A gloved hand opens and shuts the arm latch of a folding drone with this lever, which swings through 60 degrees. It joins two flat links, each 6 mm thick. From the first link's 5 mm pin, with x toward the free end and y toward the arm, the second link's pin is at (21, 7.3). Shut, the links push on the lever with about 230 N along the line of the pins. The second link's nose, between x = 31 and 38, must then meet a flat stop at y = -8. Both edges of the nose are bevelled by 1.5 mm, which leaves it a face 3 mm wide. A bought spring plunger with a 6 mm press-in body sits at (33, 9) and pins the lever to that link. The latch lives outdoors among spray and fertiliser, and 80,000 levers are made a year.

The lever has to straddle two links, stop one of them and give the hand a grip. A channel does all three, so I blank it from 1.5 mm galvanised steel and fold it on a multi-slide.

The inside is 6.8 mm wide, which gives the 6 mm links 0.8 mm of play. The flat back is the stop: the link's nose lands on it and fixes the shut position. The cheeks stand high round the pins and the plunger, then drop to a low tail that ends 82 mm from the first pin. Each pin bears on two cheeks, so 230 N gives 230 / (2 x 1.5 x 5) = 15 MPa.

Holes pierced in the flat would drift apart in bending. I ream them in line after forming: 5.05 mm for the pins, which turn here, and 6 mm for the plunger's body. Tumbling takes off the burrs before powder coating. Plugs keep the powder out of all the reamed holes: a coat of only 0.06 mm would narrow the pins' holes to 4.93 mm, too tight for a 5 mm pin. The bores stay bare steel, so they are greased at assembly.

CAD program (build123d, mm):

```python
"""Latch handle. The first link's pin, the brief's datum, stands at x = 30, y = -45; z = 0 lies midway between the cheeks."""

import math
from collections import namedtuple
from build123d import *

LATCH_T = 6
LATCH_PIN = 5
JAW_KNEE = (30, -45)
STRUT_KNEE = (51, -37.7)
HANDLE_T, HANDLE_GAP, HANDLE_BACK, HANDLE_NOSE, HANDLE_STOP, HANDLE_TAIL = 1.5, LATCH_T + 0.8, -53, 24, 31.8, 112
HANDLE_SIDE = [(HANDLE_STOP, -50.6, 0.8), (HANDLE_NOSE, -50.6, 4), (HANDLE_NOSE, -39.5, 4), (36, -39.5, 3), (47, -32, 4), (69, -29, 5), (70, -43, 3), (HANDLE_TAIL, -46, 2)]
HANDLE_LINE = [(y, z * HANDLE_GAP / 2) for y, z in ((-25, -1), (HANDLE_BACK, -1), (HANDLE_BACK, 1), (-25, 1))]
SAFETY_AT = (63, -36)
SAFETY_SEAT = 6
PITCH = {2: 0.4, 3: 0.5, 4: 0.7, 5: 0.8, 6: 1, 8: 1, 10: 1, 22: 1.5}  # of threads; fine ones from M8 on
UP = (0, 0, 1)
CUT = Mode.SUBTRACT


def slope(angle):
    return math.tan(math.radians(angle))


def spot(place, *point):
    return (place * Pos(*point)).position


def way(place, direction):
    return spot(place, *direction) - place.position


def rounded_path(points, radii, closed=False):
    """Straights and arcs through corner points."""
    points, corners = [Vector(p) for p in points], []
    for k, (p, r) in enumerate(zip(points, radii)):
        if not r:
            corners.append([p])
            continue
        a, b = (points[k - 1] - p).normalized(), (points[(k + 1) % len(points)] - p).normalized()
        half = math.radians(a.get_angle(b)) / 2
        corners.append([p + a * (r / math.tan(half)), p + (a + b).normalized() * (r / math.sin(half) - r), p + b * (r / math.tan(half))])
    edges = []
    for here, there in zip(corners, corners[1:] + corners[:closed]):
        if len(here) == 3:
            edges.append(Edge.make_three_point_arc(*here))
        edges.append(Edge.make_line(here[-1], there[0]))
    return Wire(edges)


def outline(points, z=0, plane=Plane.XY):
    """A sketch through corners (x, y) or (x, y, radius)."""
    return Face(rounded_path([plane.from_local_coords((p[0], p[1], z)) for p in points], [p[2] if len(p) > 2 else 0 for p in points], True))


def prism(points, z0, z1, mode=Mode.ADD, plane=Plane.XY):
    return extrude(outline(points, z0, plane), z1 - z0, dir=plane.z_dir, mode=mode)


def turned(profile, mode=Mode.ADD, at=Location(), arc=360):
    """A revolve of corners (radius, z) about the z axis of a place."""
    return revolve(at * outline(profile, plane=Plane.XZ), Axis(at.position, way(at, UP)), arc, mode=mode)


Hole = namedtuple("Hole", "place d depth kind", defaults=["drill"])  # it runs down the place's z axis; drill, ream, tap or blind tap


def drill(holes):
    cutters = []
    for place, d, depth, kind in holes:
        profile = [(0, 0), (d / 2, 0), (d / 2, -depth), (0, -depth)]
        if kind == "blind tap":
            core, floor = (d - PITCH[d]) / 2, -depth - 3 * PITCH[d]
            profile[3:] = [(core, -depth), (core, floor), (0, floor - core * slope(31))]
        with BuildPart(mode=Mode.PRIVATE) as cutter:
            turned(profile, at=place)
        cutters.append(cutter.part)
    add(cutters, mode=CUT)


def strip(line, thick, radius):
    """The edge view of a bent sheet that lies to the left of the line."""
    points, near, far = [Vector(p) for p in line], [], []
    runs = [(b - a).normalized() for a, b in zip(points, points[1:])]
    for p, a, b in zip(points, runs[:1] + runs, runs + runs[-1:]):
        turn, q = a.cross(b).Z, p + Vector(-a.Y - b.Y, a.X + b.X) * (thick / (1 + a.dot(b)))
        bent = abs(turn) > 1e-6
        near.append((p.X, p.Y, bent * (radius + thick * (turn > 0))))
        far.append((q.X, q.Y, bent * (radius + thick * (turn < 0))))
    return near + far[::-1]


def handle_holes():
    half = HANDLE_GAP / 2 + HANDLE_T
    return [Hole(Pos(x, y, half), LATCH_PIN + 0.05, 2 * half, "ream") for x, y in (JAW_KNEE, STRUT_KNEE)] + [Hole(Pos(*SAFETY_AT, half), SAFETY_SEAT, 2 * half, "ream")]


with BuildPart() as handle:
    prism(strip(HANDLE_LINE, HANDLE_T, HANDLE_T), HANDLE_NOSE, HANDLE_TAIL, plane=Plane.YZ)
    prism(HANDLE_SIDE + [(HANDLE_TAIL, HANDLE_BACK - 5), (HANDLE_STOP, HANDLE_BACK - 5)], -10, 10, Mode.INTERSECT)
    drill(handle_holes())

result = handle.part
```
